- Upright member that carries two suction plates and moves them toward a load.
- Datum: the push yoke's centre, on the outer side. Four M8 collars at ±19 across and ±30 up hold the beam; each has an 11.5 mm neck and a 17.5 mm rim. The beam must float 0.5 mm on them.
- Suction-plate axes: 143 mm above and 262 mm below. On the inner side, each holder has M6 threads at ±20 across, 40 below and 125 above its axis.
- A spring pocket, 38.1 mm across and 66.5 mm long, lies inside the beam on each axis.
- A guide block's pad, 60 mm wide, is welded to the back, level with the datum.
- Worst load: 1,170 N from the yoke through one suction plate.
- Ten a year; low mass matters.

The spring pockets set the section. A 69.85 mm square tube with 3.175 mm walls has 66.7 mm from the far wall's inside to the near face, just enough for them. The next size down, 63.5 mm, would leave 60 mm. A length of 635 mm ends about 32 mm past the outermost holder screws.

It is sawn from 6061-T6, which is light and takes the welded pad. With 1,170 N on the lower plate, bending at the yoke's holes is 1,170 × 0.232 = 271 N m, or about 25 MPa.

The yoke holes are 12.5 mm, which gives the 0.5 mm float; 19 mm holes opposite let the collars' rims in. The holder screws go in from inside the tube, so each 6.6 mm hole faces a 14 mm access hole. Milled 38.4 mm seats take the pockets; the other holes are drilled in a jig.

The part in CadQuery (millimetres):

```python
"""Beam. The origin lies on the tube's axis, level with the yoke's centre; z points up and y to the inner side."""

import cadquery as cq

WALL, TUBE_R = 3.175, 6.35
CLEAR = {4: 4.5, 5: 5.5, 6: 6.6, 8: 9, 10: 11, 12: 13.5, 16: 17.5, 20: 22}
YOKE_SCREWS = (38, 60)
YOKE_NECK = (11.5, 3.4)
YOKE_FLOAT = 0.5  # the collars let the beam float on the yoke
BEAM, BEAM_Z, ACCESS_D, YOKE_ACCESS = 69.85, (-335, 300), 14, 19
CUP_Z = (-262, 143)
HOLDER_BOLTS = [(x, z) for z in (-40, 125) for x in (-20, 20)]
POCKET_SEAT = 38.4


def grid(pitches, centre=(0, 0)):
    """The corners of a rectangle; two points if one pitch is 0."""
    across, up = (sorted({-p / 2, p / 2}) for p in pitches)
    return [(centre[0] + u, centre[1] + v) for v in up for u in across]


def bar(w, r):
    """A square bar with rounded corners, as long as the beam."""
    return (
        cq.Workplane("XY", origin=(0, 0, BEAM_Z[0]))
        .rect(w, w)
        .extrude(BEAM_Z[1] - BEAM_Z[0])
        .edges("|Z")
        .fillet(r)
    )


def wall_holes(d, points, side):
    """Cutters for holes through the wall on one side (1: +y, -1: -y)."""
    return (
        cq.Workplane("XZ", origin=(0, side * BEAM / 2, 0))
        .pushPoints(points)
        .circle(d / 2)
        .extrude(side * WALL)
    )


def beam_holes(d, access, points, side):
    """Screw holes in one wall of a beam, and the holes across from them that head and key pass through."""
    return wall_holes(d, points, side).add(wall_holes(access, points, -side)).combine()


yoke_points = grid(YOKE_SCREWS)
holder_points = [(x, cup + z) for cup in CUP_Z for x, z in HOLDER_BOLTS]

beam = (
    bar(BEAM, TUBE_R)
    .cut(bar(BEAM - 2 * WALL, TUBE_R - WALL))
    .cut(beam_holes(YOKE_NECK[0] + 2 * YOKE_FLOAT, YOKE_ACCESS, yoke_points, -1))
    .cut(beam_holes(CLEAR[6], ACCESS_D, holder_points, 1))
    .cut(wall_holes(POCKET_SEAT, [(0, z) for z in CUP_Z], 1))
)

result = beam
```
